- Task: a side guard that keeps hands and splashes away from the lifting linkage of a tilting furnace while it is down.
- Datum: y rearward from the furnace's front panel, z up from the floor.
- To be covered: a fork from y = -460, up to z = 870; an arm back to y = 510, top at z = 852; a cylinder whose foot is at (505, 150); a link from the arm's end down to (640, 560), with round eyes of 30 mm radius.
- Fixing points, all M8 and in one plane: (-225, 680), (-70, 680), (-60, 425), (160, 425), (150, 95), (720, 85).
- Edge strips 33 wide are welded to its inner face along the outline, except at the foot.
- Below is a foot plate, top at z = 60.
- Moulds roll past the front. The largest would need the room up to z = 685 and back to y = -198, but the column, whose front slopes from (-255, 641) down to (17, 207) and then drops straight, already takes part of it. Don't take much more.
- No load but knocks. Left and right, 120 a year.

A guard that carries nothing can be thin. I cut it from 2 mm DC01 by laser, as one flat plate of 1,330 x 816 mm; the welded edge strips make it stiff. Being flat, it fits left and right.

The top edge at z = 878 clears the fork by 8 mm, and the front edge at y = -485 by 25 mm. The rear edge runs from y = 495 at the top to 845 at the foot, behind arm and cylinder. Straight, it would leave the link's lower eye about 40 mm out, where a hand can get at it. So it has a further corner at (700, 560), which covers the eye with 20 mm to spare. I ask the designer of the edge strips for bends of 17° there and 57° at the top rear. The foot ends 2 mm above the foot plate, so the guard hangs on its screws alone.

The front edge is the compromise. It follows the column, from (-292, 675) to (0, 207) and straight down to (0, 62), and its lower edge under the fork rises from z = 675 to 688. The largest mould can't pass: it needs z = 685 and y = -198, and the column alone already stops it. Back to y = -198 the column leaves the room free up to z = 550, and the guard up to z = 524, 26 mm less. One straight slope from (-292, 675) to (-155, 62) would leave it free only up to z = 254. The front edge strip has to take the same line, so I ask its designer for bends of 54° at (-292, 675) and 32° at (0, 207).

Six 9 mm holes take the M8 screws. The three outer corners under and above the fork and at the top rear have a radius of 25, round which the edge strips are bent.

CAD program (FreeCAD, mm):

```python
"""Guard plate."""

from math import sin, tan
import FreeCAD as App
import Part
from FreeCAD import Vector

BASE_H = 50
SOLE_T = 10
SOLE_Z = BASE_H + SOLE_T
GUARD_T = 2
GUARD_R = 25
GUARD_FOOT = SOLE_Z + 2
# The corner at (700, 560) covers the link's lower eye; the front edge follows the column, to leave the moulds their room.
GUARD_TOP_RIM = [(845, GUARD_FOOT), (700, 560, 2 * GUARD_T), (495, 878, GUARD_R), (-485, 878, GUARD_R), (-485, 785)]
GUARD_FRONT_RIM = [GUARD_TOP_RIM[-1], (-485, 688, GUARD_R), (-292, 675, GUARD_T), (0, 207, GUARD_T), (0, GUARD_FOOT)]
GUARD_SPACERS, GUARD_TAB = [(-225, 680), (-70, 680), (-60, 425), (160, 425), (150, 95)], (720, 85)
PX = Vector(1, 0, 0)


def rounded(corners, x):
    """A face at x through corners (y, z), or (y, z, radius) where the corner is round."""
    points, stops, edges = [Vector(x, c[0], c[1]) for c in corners], [], []
    for k, (corner, p) in enumerate(zip(corners, points)):
        if len(corner) < 3:
            stops.append([p])
            continue
        back = (points[k - 1] - p).normalize()
        on = (points[(k + 1) % len(points)] - p).normalize()
        half = back.getAngle(on) / 2
        leg = corner[2] / tan(half)
        middle = (back + on).normalize() * (corner[2] * (1 / sin(half) - 1))
        stops.append([p + back * leg, p + middle, p + on * leg])
    for this, following in zip(stops, stops[1:] + stops[:1]):
        if len(this) == 3:
            edges.append(Part.Arc(*this).toShape())
        edges.append(Part.LineSegment(this[-1], following[0]).toShape())
    return Part.Face(Part.Wire(edges))


CLEAR = {3: 3.4, 4: 4.5, 5: 5.5, 6: 6.6, 8: 9, 10: 11, 12: 13.5, 16: 17.5}

outline = GUARD_TOP_RIM[:-1] + GUARD_FRONT_RIM[1:]
plate = rounded(outline, -GUARD_T / 2).extrude(PX * GUARD_T)
holes = [
    Part.makeCylinder(CLEAR[8] / 2, 2 * GUARD_T, Vector(-GUARD_T, y, z), PX)
    for y, z in [*GUARD_SPACERS, GUARD_TAB]
]

result = plate.cut(Part.makeCompound(holes))
Part.show(result)
```
